Pairs of 3 mm steel plates in a hand tool have to stand 5.3 mm apart for good, with other plates moving freely between them. Design the piece that joins them at five places in each tool, 250,000 a year. The plates have 3.6 mm holes. Some of these pieces also serve as stops: a moving plate may strike the middle of one sideways with up to 0.9 kN. Plastic grips slide over some of the joints, and there nothing may stand more than 0.85 mm above the plates' outer faces. The tool lives in damp vans.

At a quarter of a million a year, and with no need to come apart, this is a rivet. It is cold-headed from soft C10C wire, which can be upset at assembly without cracking, and zinc-plated.

The middle is 5 mm in diameter and 5.3 mm long. Its shoulders set the gap, so upsetting can't squeeze the plates onto what moves between them. The same 5 mm barrel is the face that a stopped plate strikes.

The ends are 3.5 mm in diameter and go through the 3.6 mm holes. A 0.9 kN blow is shared by both ends: 450 N on 9.6 mm² is about 47 MPa, low enough for soft steel.

Both tails are upset into flat heads 5 mm across and 0.7 mm high, which pass under the grips. The piece is the same from either end, so it can't be fitted the wrong way round.

The model, in CadQuery:

```python
"""Spacer rivet."""

import cadquery as cq

PLATE, GAP = 3, 5.3  # the outer plates and the room between them
FACE = GAP / 2 + PLATE
CHAMFER = 0.3
RIVET_HEAD_D, RIVET_HEAD_H = 5, 0.7
RIVET_D = 3.5


def both_ways(half):
    return [(r, -z) for r, z in reversed(half)] + half


SHOULDER = [(RIVET_HEAD_D / 2, GAP / 2), (RIVET_D / 2, GAP / 2)]
RIVET_END = [(RIVET_D / 2, FACE), (RIVET_HEAD_D / 2, FACE), (RIVET_HEAD_D / 2, FACE + RIVET_HEAD_H - CHAMFER),
             (RIVET_HEAD_D / 2 - CHAMFER, FACE + RIVET_HEAD_H), (0, FACE + RIVET_HEAD_H)]
profile = both_ways(SHOULDER + RIVET_END)

result = cq.Workplane("XZ").polyline(profile).close().revolve(360, (0, 0, 0), (0, 1, 0))
```
